One blade of a two-bladed folding propeller that turns clockwise seen from above; 4,000 a year. Two of them must lift 62 N at about 2,800 rpm for long spells and 150 N at 4,400 rpm.

The blade swings on an upright bush 11.8 mm across, 41 mm from the shaft. Friction washers, 20 mm across, hold its root top and bottom, 14 mm apart. From straight out it swings 140° forward and 110° back.

The hub under the lower washer is 20 mm wide at the pivot. The motor's cover, 106 mm across, has its top 6.5 mm below the root's underside. The other blade's pivot is 82 mm away. Tips must stay within 400 mm of the shaft.

It meets rain, sun and pesticide mist, and is the first thing to break in a crash, so it should be cheap to replace.

A cheap, twisted shape in thousands means moulding. I choose nylon with 30% glass for stiffness.

The blade reaches 321 mm from its pivot, so the rotor is 724 mm across. That is a large disc, which keeps hover power low, and it stays well inside the limit. The pitch is about 12 inches over the outer half, and the blade flattens outward, from about 18° at 70 mm from the pivot to 8° at the tip. The chord is widest at the same 70 mm, about 60 mm, and falls to 24 mm at the tip.

The root is a boss 21 mm across and 14 mm high, with a 12 mm bore that turns freely on the bush. Between boss and aerofoil the section passes through a thick oval, because the lift's bending gathers there.

So thick a shank would sink and cool slowly in the mould. Three flutes, about 3 mm wide, core it from below and leave the top smooth. Bending at full thrust still has to be proved on a test stand.

CAD program (build123d, mm):

```python
"""CW blade."""

import math
from build123d import *

BUSH_D = 12
ROOT_BOSS_D = 21
ROOT_BOSS_H = 14
BLADE_ROWS = [(3, 9.2, -9.2, 7, 7, 13), (10, 11, -11, 7.8, 6.2, 12), (18, 14.5, -14.5, 9.6, 3.8, 9.8), (30, 19, -23, 11.5, 0, 7.2), (50, 22, -32, 12.5, -4.5, 5.3), (70, 22.5, -37.5, 13, -6.5, 4.6),
              (95, 21.5, -35, 13.5, -3.5, 4.3), (140, 18.5, -29.5, 14.5, 2, 4), (195, 16, -23.5, 15.5, 7.2, 3.4), (260, 14, -17.5, 16.5, 11, 2.6), (321, 12, -12, 17.5, 14.2, 1.8)]
BLADE_EDGE, BLADE_CAMBER, SHANK_L = 0.9, 0.06, 40  # over the shank the boss flows through an oval into the aerofoil
SHANK_FLUTE_W, SHANK_FLUTES = 2.6, [((9.5, 5.4, 9), (60, 19, 10.5)), ((11, 0, 9.5), (60, 10, 8.2)), ((9.5, -5.4, 8), (54, -4, 4.8))]  # they core the shank out from below: where their roofs begin and run out
SIDES = (-1, 1)


def outline(points, radius=0, inset=0):
    """A closed outline with its corners rounded, drawn in by inset."""
    if sum(a[0] * b[1] - a[1] * b[0] for a, b in zip(points, points[1:] + points)) < 0:
        points = points[::-1]
    with BuildSketch() as sketch:
        Polygon(*points, align=None)
        if inset:
            offset(amount=-inset, kind=Kind.INTERSECTION)
        if radius:
            fillet(sketch.vertices(), radius)
    return sketch.sketch


def turned(profile, axis=Axis.Z):
    """A solid of revolution from (radius, station) points."""
    plane, points = (Plane.XZ, profile) if axis == Axis.Z else (Plane.XY, [(s, r) for r, s in profile])
    with BuildPart() as part:
        revolve(plane * outline(points), axis)
    return part.part


def blade_stations(count=26):
    """Rows on smooth curves through the given ones, closer together toward the root."""
    rates = [[(v - u) / (b[0] - a[0]) for u, v in zip(a, b)] for a, b in zip(BLADE_ROWS, BLADE_ROWS[1:])]
    slopes = [rates[0], *([2 * p * q / (p + q) if p * q > 0 else 0 for p, q in zip(a, b)] for a, b in zip(rates, rates[1:])), rates[-1]]
    for i in range(count):
        f = i / (count - 1)
        x = BLADE_ROWS[0][0] + (BLADE_ROWS[-1][0] - BLADE_ROWS[0][0]) * (0.25 * f + 0.75 * f * f)
        k = max(n for n, row in enumerate(BLADE_ROWS[:-1]) if row[0] <= x)
        h = BLADE_ROWS[k + 1][0] - BLADE_ROWS[k][0]
        t = (x - BLADE_ROWS[k][0]) / h
        yield [(1 + 2 * t) * (1 - t) ** 2 * a + t * (1 - t) ** 2 * h * p + t * t * (3 - 2 * t) * b + t * t * (t - 1) * h * q for a, b, p, q in zip(BLADE_ROWS[k], BLADE_ROWS[k + 1], slopes[k], slopes[k + 1])]


def camber_line(row, hand, side=0):
    """From leading to trailing edge: on the blade's back (1), on its face (-1) or between them (0)."""
    x, lead, trail, lead_z, trail_z, thickness = row
    points, foil = [], math.sin(math.pi / 2 * min(x / SHANK_L, 1)) ** 2
    for f in (0, 0.03, 0.1, 0.22, 0.4, 0.6, 0.8, 0.94, 1):
        swell = foil * 2.6 * math.sqrt(f) * (1 - f) + (1 - foil) * 2 * math.sqrt(f * (1 - f))
        z = lead_z + (trail_z - lead_z) * f + 4 * foil * BLADE_CAMBER * (lead - trail) * f * (1 - f) + side * (BLADE_EDGE + (thickness - BLADE_EDGE) * swell) / 2
        points.append(Vector(x, hand * (lead + (trail - lead) * f), z))
    return Edge.make_spline(points, parameters=[0, 0.05, 0.13, 0.25, 0.42, 0.61, 0.8, 0.93, 1])


def shank_flutes(hand):
    with BuildPart() as part:
        for start, end in ([Vector(x, hand * y, z) for x, y, z in flute] for flute in SHANK_FLUTES):
            run = end - start
            with BuildSketch(Plane(start, run, run.cross(Vector(0, 0, 1)).cross(run))):
                SlotCenterPoint((run.length / 2, 0), (run.length, 0), SHANK_FLUTE_W)
            extrude(amount=-ROOT_BOSS_H, taper=-2)
            fillet(min(part.faces(Select.LAST), key=lambda face: (face.center() - (start + end) / 2).length).edges(), 1)
    return part.part


hand = -1

sections = []
for row in blade_stations():
    face, back = (camber_line(row, hand, side) for side in SIDES)
    sections.append(Face(Wire([back, Edge.make_line(back @ 1, face @ 1), face, Edge.make_line(face @ 0, back @ 0)])))
r, waist = ROOT_BOSS_D / 2, ROOT_BOSS_H / 2
with BuildPart() as part:
    loft(sections)
    add(turned([(0, 0), (r - 0.25, 0), (r, waist), (r - 0.25, ROOT_BOSS_H), (0, ROOT_BOSS_H)]).rotate(Axis.Z, 180))
    add(shank_flutes(hand), mode=Mode.SUBTRACT)
    Hole(BUSH_D / 2)

result = part.part
```
